Each digit of a prosthetic hand swings through up to 90 degrees on a fixed, hardened 3 mm pin, and a pair of these bushes lines the two nylon ears that turn on it. The ears are 3.2 mm thick with a 5 mm hole, rounded to 5.2 mm or more about the pin, and their inner faces are 13.2 mm apart astride a metal post 12 mm wide. The pin is 18 mm long and centred in the post; with its 0.3 mm chamfers, its full width ends 1.1 mm short of the ears' outer faces. One bush bears up to 325 N across the pin and must also guide the digit sideways; dust and splashes reach the joint, and 2,000 are needed a year.

Run straight on the pin, which reaches only 2.1 mm into the ear at full width, the nylon would carry 325 / (3 x 2.1) = 52 MPa and wear. A bush of 5 mm outside brings that down to a mean of 20 MPa over the whole ear and gives the pin a bronze bore of 3.03 mm to run in. With the flange, the pin bears on 2.6 mm of that bore, at 325 / (3 x 2.6) = 42 MPa. The bronze stands this, since a grip is at its hardest when the joint has stopped.

It is turned from phosphor bronze bar, complete in one chucking. The barrel is 0.03 mm over the hole and knurled to grip the nylon, with a lead of 0.3 mm at the entering end.

The flange, 6.6 x 0.5 mm, goes on the inner face of the ear. There it takes the side thrust against the post with 0.1 mm of play, and the post keeps the bush from working out. A flange on the outside would leave only the press fit to hold it.

CAD program (build123d, mm):

```python
"""Knuckle bush."""

import math
from collections import namedtuple
from build123d import *

JOINT_PIN = 3
RUN = 0.03
Bush = namedtuple("Bush", "d length flange_d flange_t")
KNUCKLE_BUSH = Bush(5, 3.2, 6.6, 0.5)
Z = (0, 0, 1)


def outline(corners):
    """A face from corners (u, v), or (u, v, radius) where they are rounded."""
    face = Face(Wire.make_polygon([c[:2] for c in corners]))
    for c in corners:
        if len(c) > 2:
            face = face.fillet_2d(c[2], [min(face.vertices(), key=lambda v: math.dist(tuple(v)[:2], c[:2]))])
    return face


def turned(profile, mode=Mode.ADD, at=Location()):
    """Revolves an (r, z) profile."""
    revolve(at * (Plane.XZ * outline(profile)), Axis(spot(at, 0, 0, 0), way(at, Z)), mode=mode)


def spot(place, *point):
    return tuple((place * Pos(*point)).position)


def way(place, direction):
    return tuple((place * Pos(*direction)).position - place.position)


def bush_profile(size):
    """Knurled outside; z = 0 under its flange."""
    bore, seat, flange = (JOINT_PIN + RUN) / 2, size.d / 2, size.flange_d / 2
    return [(bore, -size.length), (seat - 0.15, -size.length), (seat + 0.015, 0.3 - size.length), (seat + 0.015, 0), (flange, 0), (flange, size.flange_t - 0.2), (flange - 0.2, size.flange_t), (bore, size.flange_t)]


size = KNUCKLE_BUSH

with BuildPart() as bush:
    turned(bush_profile(size))

result = bush.part
```
